One half of a toy robot's hollow upper arm, which carries the shoulder's gear and the elbow's shaft. Origin on the shoulder pivot; x outward, y up, z from the arm's seam. This half lies at z < 0.

- Pivot: a 3 mm steel pin along z.
- Gear sector, z = −10 to −4.8, free on the pin, with a 5.55 mm hole at (−1, −10). It brings up to 0.38 N m.
- Elbow shaft: 14 mm, with flats 10.6 mm apart. Its axis passes (36, −37), 60° below horizontal. The flats run from 1.2 mm beyond that point to 10.9 mm inside it. Loads: 90 N pull, 0.21 N m.
- The other half has 3 mm pegs, 4 mm long, at (10, −29) and (27, −8), and at (−1, −10) a tube that ends at z = −4.8, for a 2.6 × 8 mm tapping screw.
- Two 4.5 mm cable sleeves with 7 mm collars leave on the seam at (35.5, −8), 25° up, and at (14, −41), toward −122°.
- Stay within 18.4 mm of the seam at the shoulder.
- 100,000 a year.

Everything here can be laid in from the seam, so the half is an open ABS shell with 1.8 mm walls, moulded without slides.

The sector needs a key. A 5.4 mm screw boss at (−1, −10) stands up through its hole and does that job as well as closing the arm. At 10 mm from the pivot, 0.38 N m is a force of 38 N on the boss, about 20 MPa at its root.

The elbow shaft lies in a ribbed box. Two 1.4 mm cheeks bear on its flats and take the torque, and a bulkhead 10 mm inside the elbow takes the pull. The bulkhead runs from side to side of the arm, so the 90 N reaches the walls and not just the cheeks.

Two bosses with 3.16 mm holes receive the pegs; they are cemented, since there is no screw near the elbow. Each sleeve leaves through a half nozzle with a groove that traps its collar. A slot in the shoulder end lets the sector's teeth out.

The model, in CadQuery:

```python
"""Upper arm base."""

import math
import cadquery as cq

WALL = 1.8
DRAFT, RIB_DRAFT, SHUT_DRAFT = 1.0, 0.6, 3.5  # the last on the edges of openings, where steel shuts on steel
REACH = 70  # deeper than any shell
FIT, RUN = 0.1, 0.2  # play in a running seat: a side, and across
KEY_PLAY = 0.15
LEAD_IN, SMALL_LEAD_IN = 0.5, 0.3
PANEL_LINE, PANEL_DEPTH = 1.0, 0.4
PEG = 3
PILOT = 2.1
BOSS = 5.4
SLEEVE, NOZZLE_LONG, GRIP_D, GRIP_LONG, GRIP_AT = 4.5, 6.5, 7, 2, 1.5
PIVOT_PIN = 3
ELBOW, ELBOW_SLANT = (36, -37), 60  # from the shoulder, and the axis's angle below the horizontal
UPPER_ARM_ROWS = ((-15.2, -11.3, 5.4, 18.1, 15.5, 2.6), (-8, -18, 17, 10.5, 17, 2.6), (1, -25.5, 27, 2.5, 17.5, 2.6), (9, -38, 39, -12.5, 17.5, 2.4), (21.8, -46.4, 51.2, -29.4, 17, 2))
UPPER_ARM_NOZZLES = (((35.5, -8), 25), ((14, -41), -122))
ARM_SCREW, ARM_PEGS, SECTOR_Z, SECTOR_THICK = (-1, -10), ((10, -29), (27, -8)), -10, 5.2
ELBOW_TUBE = 14
ELBOW_FLATS = 10.6
ELBOW_KEY = -10
KEY_RIB = 1.4


def beside(points, gap):
    """The points moved by gap to the left of their line."""
    moved, count = [], len(points)
    for k, p in enumerate(points):
        legs = [(points[k - 1], p)] * (k > 0) + [(p, points[(k + 1) % count])] * (k < count - 1)
        normals = [cq.Vector(a[1] - b[1], b[0] - a[0]).normalized() for a, b in legs]
        mean = (normals[0] + normals[-1]).normalized()
        step = mean * (gap / mean.dot(normals[0]))
        moved.append((p[0] + step.x, p[1] + step.y))
    return moved


def wedge(x0, y0, x1, y1, z0, z1, draft=DRAFT):
    """A rectangle that stands at z0 and narrows toward z1, or widens if the draft is negative."""
    lean = abs(z1 - z0) * math.tan(math.radians(draft))
    long, wide = abs(x1 - x0), abs(y1 - y0)
    return (
        cq.Workplane("XY", origin=((x0 + x1) / 2, (y0 + y1) / 2, z0))
        .rect(long, wide)
        .workplane(offset=z1 - z0)
        .rect(long - 2 * lean, wide - 2 * lean)
        .loft(ruled=True)
    )


def rib(x0, y0, x1, y1, tip, root):
    """A rib of that size at its tip, which thickens toward its root."""
    return wedge(x0, y0, x1, y1, tip, root, -RIB_DRAFT)


def turned(x, y, *profile):
    """A solid about the vertical through x, y from a profile of (radius, z)."""
    return cq.Workplane("XZ", origin=(x, y, 0)).polyline(profile).close().revolve(360, (0, 0, 0), (0, 1, 0))


def peg(x, y, d, z0, z1, draft=0):
    """A round post or hole of diameter d at z0; with draft it widens toward z1."""
    lean = abs(z1 - z0) * math.tan(math.radians(draft))
    return turned(x, y, (0, z0), (d / 2, z0), (d / 2 + lean, z1), (0, z1))


def rod(x0, x1, d, end_d=None):
    """A cylinder or cone about X."""
    profile = [(x0, 0), (x1, 0), (x1, (end_d or d) / 2), (x0, d / 2)]
    return cq.Workplane("XZ").polyline(profile).close().revolve(360, (0, 0, 0), (1, 0, 0))


def socket(x, y, d, mouth, end, draft=0, lead=LEAD_IN):
    """A hole of diameter d with a lead-in at z = mouth; with draft it narrows toward z = end."""
    way, lean = math.copysign(1, end - mouth), abs(end - mouth) * math.tan(math.radians(draft))
    return turned(x, y, (0, mouth), (d / 2 + lead, mouth), (d / 2, mouth + way * lead), (d / 2 - lean, end), (0, end))


def spigot(x, y, d, tip, root, draft=0, lead=SMALL_LEAD_IN):
    """A post of diameter d with a chamfer at z = tip; with draft it widens toward z = root."""
    way, lean = math.copysign(1, root - tip), abs(root - tip) * math.tan(math.radians(draft))
    return turned(x, y, (0, tip), (d / 2 - lead, tip), (d / 2, tip + way * lead), (d / 2 + lean, root), (0, root))


def drum(x0, x1, radius, end_radius=None):
    """Half a cylinder or cone about X, with draft on its ends."""
    whole = rod(x0 - 0.1, x1 + 0.1, 2 * radius, 2 * (end_radius or radius))
    return whole.intersect(wedge(x0, -40, x1, 40, 0, -(radius + 1), RIB_DRAFT))


def placed(part, base, angle):
    return part.rotate((0, 0, 0), (0, 0, 1), angle).translate((*base, 0))


def keyway(x0, x1, d, flats, draft=SHUT_DRAFT):
    """The opening along X in a wall or rib that takes a spindle's two notches. The ends of its flats bear the torque: more draft only widens it at the seam."""
    half = flats / 2 + KEY_PLAY + math.sqrt(d * d - flats * flats) / 2 * (math.tan(math.radians(draft)) - math.tan(math.radians(RIB_DRAFT)))
    return rod(x0, x1, d + RUN).intersect(wedge(x0, -half, x1, half, 0, -d, draft))


def arch(x0, y0, x1, y1, depth, n, slope, tilt):
    half, along = math.hypot(x1 - x0, y1 - y0) / 2, cq.Vector(x1 - x0, y1 - y0).normalized()
    middle, up = cq.Vector((x0 + x1) / 2, (y0 + y1) / 2), cq.Vector(along.y * tilt, -along.x * tilt, -1)
    lean, fine = min(slope * depth, 0.6 * half), []
    for k in range(241):
        turn = k * math.pi / 240
        rise = math.sin(turn) ** (2 / n) if 0 < k < 240 else 0
        fine.append((-(half - lean * rise) * math.copysign(abs(math.cos(turn)) ** (2 / n), math.cos(turn)), depth * rise))
    run = [0]
    for a, b in zip(fine, fine[1:]):
        run.append(run[-1] + math.dist(a, b))
    points, i = [fine[0]], 0
    for k in range(1, 12):
        s = run[-1] * k / 12
        while run[i + 1] <= s:
            i += 1
        t = (s - run[i]) / (run[i + 1] - run[i])
        points.append(tuple(a + (b - a) * t for a, b in zip(fine[i], fine[i + 1])))
    points.append(fine[-1])
    ways = [(along * lean + up * (way * depth)).normalized() * (run[-1] / 12) for way in (1, -1)]
    curve = cq.Edge.makeSpline([middle + along * u + up * v for u, v in points], tangents=ways, parameters=list(range(13)), scale=False)
    return cq.Wire.assembleEdges([curve, cq.Edge.makeLine(cq.Vector(x1, y1), cq.Vector(x0, y0))])


def even(rows, step=6):
    """Rows at even steps, on curves that pass through the given ones and never overshoot them."""
    steps = [max(math.dist(a[:2], b[:2]), math.dist(a[2:4], b[2:4]), abs(a[4] - b[4])) for a, b in zip(rows, rows[1:])]
    rates = [[(v - u) / h for u, v in zip(a, b)] for a, b, h in zip(rows, rows[1:], steps)]
    slopes = [rates[0], *([2 * p * q / (p + q) if p * q > 0 else 0 for p, q in zip(a, b)] for a, b in zip(rates, rates[1:])), rates[-1]]
    out, count = [], max(round(sum(steps) / step), 8)
    for i in range(count + 1):
        s, k = i * sum(steps) / count, 0
        while k < len(steps) - 1 and s > steps[k]:
            s, k = s - steps[k], k + 1
        t, h = s / steps[k], steps[k]
        out.append([(1 + 2 * t) * (1 - t) ** 2 * a + t * (1 - t) ** 2 * h * p + t * t * (3 - 2 * t) * b + t * t * (t - 1) * h * q
                    for a, b, p, q in zip(rows[k], rows[k + 1], slopes[k], slopes[k + 1])])
    return out


def lofted(rows, inset=0):
    """The lower half of a skin, moved inward by inset. The first point of a row lies to the right as the rows advance."""
    rows = even(rows)
    laid = []
    for k, row in enumerate(rows):
        before, after = rows[max(k - 1, 0)], rows[min(k + 1, len(rows) - 1)]
        ahead = cq.Vector(row[3] - row[1], row[0] - row[2]).normalized()
        a, b = (cq.Vector(after[i] - before[i], after[i + 1] - before[i + 1]) for i in (0, 2))
        in_a, in_b = cq.Vector(-a.y, a.x).normalized(), cq.Vector(b.y, -b.x).normalized()
        rise, shift = (after[4] - before[4]) / ((a + b).dot(ahead) / 2), (in_a + in_b).dot(ahead) / 2
        steep = min(1 / min(a.normalized().dot(ahead), b.normalized().dot(ahead)), 4)
        laid.append([row[0] + inset * in_a.x, row[1] + inset * in_a.y, row[2] + inset * in_b.x, row[3] + inset * in_b.y,
                     row[4] - inset * (math.hypot(1, rise) - rise * shift), row[5], steep, shift, ahead])
    for end, way in ((0, 1), (-1, -1)):
        last, inner = laid[end], laid[end + way]
        pitch = abs(cq.Vector(inner[0] + inner[2] - last[0] - last[2], inner[1] + inner[3] - last[1] - last[3]).dot(last[8])) / 2
        part = min(inset * (1 - way * last[7]) / pitch, 0.6)
        last[:5] = [p + (q - p) * part for p, q in zip(last[:5], inner[:5])]
    lean = math.tan(math.radians(DRAFT))
    return cq.Solid.makeLoft([arch(*row[:6], 1.5 * lean * row[6], lean * (1 - 2 * k / (len(laid) - 1))) for k, row in enumerate(laid)])


def upper_arm_skin(inset):
    return cq.Workplane(obj=lofted(UPPER_ARM_ROWS, inset))


def elbow_key():
    """A box round the spindle: two cheeks lie on its flats, from the end wall to a bulkhead that takes the pull and has a notch for the cable."""
    near, far = ELBOW_FLATS / 2 + FIT, ELBOW_FLATS / 2 + FIT + KEY_RIB
    box = (
        rib(ELBOW_KEY - KEY_RIB / 2, -30, ELBOW_KEY + KEY_RIB / 2, 30, 0, -25)
        .cut(keyway(ELBOW_KEY - 3, 0, ELBOW_TUBE - RUN, ELBOW_FLATS, RIB_DRAFT))
        .cut(wedge(-15, -30, -5, -far - 3, 0, -5, RIB_DRAFT))
    )
    for way in (1, -1):
        box = box.union(rib(ELBOW_KEY, way * near, 0, way * far, 0, -25))
    return placed(box, ELBOW, -ELBOW_SLANT)


# Skin and the collars where the cable sleeves leave it
arm = upper_arm_skin(0)
for base, angle in UPPER_ARM_NOZZLES:
    arm = arm.union(placed(drum(-1.5, NOZZLE_LONG, 6.5, 4), base, angle))

# Panel line
biceps = [(6, -27.5), (15, -22), (25, -24), (32, -32), (34, -38)]
left, right = beside(biceps, PANEL_LINE / 2), beside(biceps, -PANEL_LINE / 2)[::-1]
stripe = (
    cq.Workplane("XY", origin=(0, 0, -5))
    .spline(left)
    .lineTo(*right[0])
    .spline(right[1:], includeCurrent=True)
    .close()
    .extrude(-REACH)
)
arm = arm.cut(stripe.cut(upper_arm_skin(PANEL_DEPTH)))

# Room, rounded at its two ends
room = upper_arm_skin(WALL).edges().filter(lambda e: e.Center().z < -FIT).fillet(WALL / 2)
arm = arm.cut(room)

# Openings for the elbow's spindle, the cable sleeves with their cord grips, and the gear
arm = arm.cut(placed(keyway(-4, 30, ELBOW_TUBE - RUN, ELBOW_FLATS), ELBOW, -ELBOW_SLANT))
for base, angle in UPPER_ARM_NOZZLES:
    groove = drum(GRIP_AT - FIT, GRIP_AT + GRIP_LONG + FIT, GRIP_D / 2 + FIT)
    arm = arm.cut(placed(rod(-6, 25, SLEEVE + 0.1).union(groove), base, angle))
gear_slot = wedge(1, -14, 40, 17, 0, SECTOR_Z - 0.4, SHUT_DRAFT)
arm = arm.cut(placed(gear_slot, (0, 0), 145))

# Ribs and bosses, ended in the middle of the wall
features = (
    elbow_key()
    .union(spigot(*ARM_SCREW, BOSS, SECTOR_Z + SECTOR_THICK, -REACH, RIB_DRAFT, LEAD_IN))
    .union(peg(0, 0, 6.4, SECTOR_Z, -REACH, RIB_DRAFT))
)
for x, y in ARM_PEGS:
    features = features.union(peg(x, y, BOSS + 0.4, -0.1, -REACH, RIB_DRAFT))
surround = (
    cq.Workplane("XY", origin=(-300, -100, -2 * REACH))
    .box(600, 550, 2 * REACH, centered=False)
    .cut(upper_arm_skin(WALL / 2))
)
arm = arm.union(features.cut(surround))

# Holes for the screw, the pivot pin and the pegs
arm = arm.cut(socket(*ARM_SCREW, PILOT, SECTOR_Z + SECTOR_THICK, -12.5, 0.5, SMALL_LEAD_IN))
arm = arm.cut(peg(0, 0, PIVOT_PIN + RUN, -18, 6, 0.5))
for x, y in ARM_PEGS:
    arm = arm.cut(socket(x, y, PEG + 0.16, -0.1, -10, 0.5))

result = arm
```
